This is the body of a silver display sphere, 80 mm across, that turns slowly about a level axis round a fixed lamp. Five a year.

Datum: the sphere's centre; x along the axis toward the drive, z toward a lens.

- Left pole: a bush with an 11.8 mm body, 6 mm long, and a 14 mm flange that seats at x = -39.2.
- Right pole: a drive hub, 29.7 mm across, glued in from inside with its face at x = 36. A key on its rim, 3 mm wide and 1.2 mm high, starts 1.7 mm behind that face. Gears within 12.5 mm of the axis must pass the pole. A fixed plate stands at x = 38.
- Lens: seats at z = 28. Its spigot is 51.7 mm across and 4.5 mm long, with a sponge ring that needs a 52 mm bore. It weighs about 5 g, centred 31 mm from the axis, and comes out by fingernail.
- A magnet, 4 x 2 mm, faces the axis from 5 mm away, at x = -20, opposite the lens.
- The drive has about 7 degrees of backlash, and the sphere must not drop through it.
- Smooth silver outside, bright inside.

A smooth ball with seats on three sides and no mould calls for a resin print. White resin keeps the inside bright. The outside is sanded and painted silver, with the seats masked. The wall is 1 mm, and supports stand on the window's rim, which the lens covers. More supports stand inside, under the magnet's post, the collars and the flat pad, which would otherwise hang in mid-air; they are cut off and taken out through the window.

The 52 mm window is also the way in for the hub. A 0.4 mm lead-in at 20 degrees squeezes the sponge ring gently, and a notch 8 mm wide admits a fingernail.

Collars 1.5 mm thick give the thin wall depth at both poles. The bush sits in a 12 mm bore. The hub sits in a 30 mm seat, 5 mm long, with a keyway, against a lip whose 27 mm mouth clears the gears by 1 mm. The pole is cut flat at x = 37, which is 1 mm short of the plate.

A 7 mm post holds the magnet. Opposite the lens, a pad up to 4 mm thick adds about 2.2 g near 36 mm from the axis. It offsets the heavier window side, so gravity does not swing the sphere through the backlash.

CAD program (build123d, mm):

```python
"""Sphere shell. z points to the window, x along the axis toward the drive."""

import math
from build123d import *

GLUE_GAP = 0.2
SPHERE_R = 40
SHELL_T = 1
WINDOW_Y, WINDOW_D, WINDOW_RIM, WINDOW_L = 28, 52, 2, 4.5  # the window holds the lens
RING_LEAD_ANGLE = 20
NOTCH_W, NOTCH_H = 8, 0.8  # for a fingernail under the lens
BALANCE_H = 4  # a pad opposite the lens balances it
INDEX_X, INDEX_R, INDEX_D, INDEX_T, POST_D = -20, 5, 4, 2, 7  # a post in the shell holds a magnet 4 x 2, which faces the axis
PRINT_PLAY = 0.3
POLE_FLAT_X, MOUTH_X = -39.2, 37
BUSH_SEAT_D = 12
BUSH_L = 6
COLLAR_T = 1.5
MOUTH_D, HUB_SEAT_D, HUB_SEAT_L = 27, 30, 5
KEY_W = 3
KEY_SETBACK = 1.7
LEAD_IN = 0.4
MOTOR_X = 40
SHAFT_L = 10
FLATS_L = 6
TRANSFER_Z = SHAFT_L - FLATS_L
EDGE_BREAK = 0.3
TOP = (Align.CENTER, Align.CENTER, Align.MAX)


def rims(part, radius, *heights):
    """The round edges of that radius at those heights."""
    round_edges = part.edges().filter_by(GeomType.CIRCLE)
    return [e for e in round_edges if abs(e.radius - radius) < 1e-4 and any(abs(e.arc_center.Z - z) < 1e-4 for z in heights)]


lip_x = MOTOR_X - TRANSFER_Z
with BuildPart() as shell:
    # Collars inside the two poles
    with BuildSketch(Plane.YZ.offset(lip_x - HUB_SEAT_L)):
        Circle(HUB_SEAT_D / 2 + COLLAR_T)
    extrude(amount=SPHERE_R)
    with BuildSketch(Plane.YZ.offset(POLE_FLAT_X + BUSH_L)):
        Circle(BUSH_SEAT_D / 2 + COLLAR_T)
    extrude(amount=-SPHERE_R)
    # Post of the index magnet
    with BuildSketch(Plane.XY.offset(-INDEX_R)), Locations((INDEX_X, 0)):
        Circle(POST_D / 2)
    extrude(amount=-SPHERE_R)
    Sphere(SPHERE_R - SHELL_T / 2, rotation=(0, 0, 90), mode=Mode.INTERSECT)
    # Wall, with the balancing pad and the rim and collar of the window
    with BuildSketch(mode=Mode.PRIVATE) as room:
        Circle(SPHERE_R - SHELL_T)
        split(bisect_by=Plane.ZX.offset(SHELL_T + BALANCE_H - SPHERE_R))
    with BuildSketch(Plane.YZ):
        Circle(SPHERE_R)
        add(room.sketch, mode=Mode.SUBTRACT)
        with Locations((0, WINDOW_Y)):
            Rectangle(WINDOW_D / 2 + COLLAR_T, WINDOW_L, align=(Align.MIN, Align.MAX))
            Rectangle(math.sqrt(SPHERE_R**2 - WINDOW_Y**2), WINDOW_RIM, align=(Align.MIN, Align.MAX))
            Rectangle(2 * SPHERE_R, 2 * SPHERE_R, align=(Align.MIN, Align.MAX), mode=Mode.INTERSECT)
    revolve(axis=Axis.Z)
    with Locations((0, 0, WINDOW_Y)):
        Hole(WINDOW_D / 2, 2 * WINDOW_L)
        Cone(WINDOW_D / 2, WINDOW_D / 2 + LEAD_IN, LEAD_IN / math.tan(math.radians(RING_LEAD_ANGLE)), align=TOP, mode=Mode.SUBTRACT)
    with Locations((0, WINDOW_D / 2 + 2 * LEAD_IN, WINDOW_Y)):
        Box(NOTCH_W, NOTCH_W, NOTCH_H, align=(Align.CENTER, Align.MIN, Align.MAX), mode=Mode.SUBTRACT)
    with Locations((INDEX_X, 0, -INDEX_R)):
        Hole((INDEX_D + GLUE_GAP) / 2, INDEX_T)
    chamfer(rims(shell, (INDEX_D + GLUE_GAP) / 2, -INDEX_R), EDGE_BREAK)
    # Seat of the bush
    split(bisect_by=Plane.YZ.offset(POLE_FLAT_X))
    with Locations(Plane((POLE_FLAT_X, 0, 0), z_dir=(-1, 0, 0))):
        CounterSinkHole(BUSH_SEAT_D / 2, BUSH_SEAT_D / 2 + LEAD_IN, 2 * BUSH_L, 90)
    # Seat, mouth and keyway of the hub
    split(bisect_by=Plane.YZ.offset(MOUTH_X), keep=Keep.BOTTOM)
    with Locations(Plane((lip_x - HUB_SEAT_L, 0, 0), z_dir=(-1, 0, 0))):
        CounterSinkHole(HUB_SEAT_D / 2, HUB_SEAT_D / 2 + LEAD_IN, HUB_SEAT_L, 90)
        Hole(MOUTH_D / 2, 2 * HUB_SEAT_L)
    with Locations((lip_x - KEY_SETBACK + PRINT_PLAY, 0, HUB_SEAT_D / 2)):
        Box(HUB_SEAT_L, KEY_W + PRINT_PLAY, 2 * (COLLAR_T + PRINT_PLAY), align=(Align.MAX, Align.CENTER, Align.CENTER), mode=Mode.SUBTRACT)

result = shell.part
```
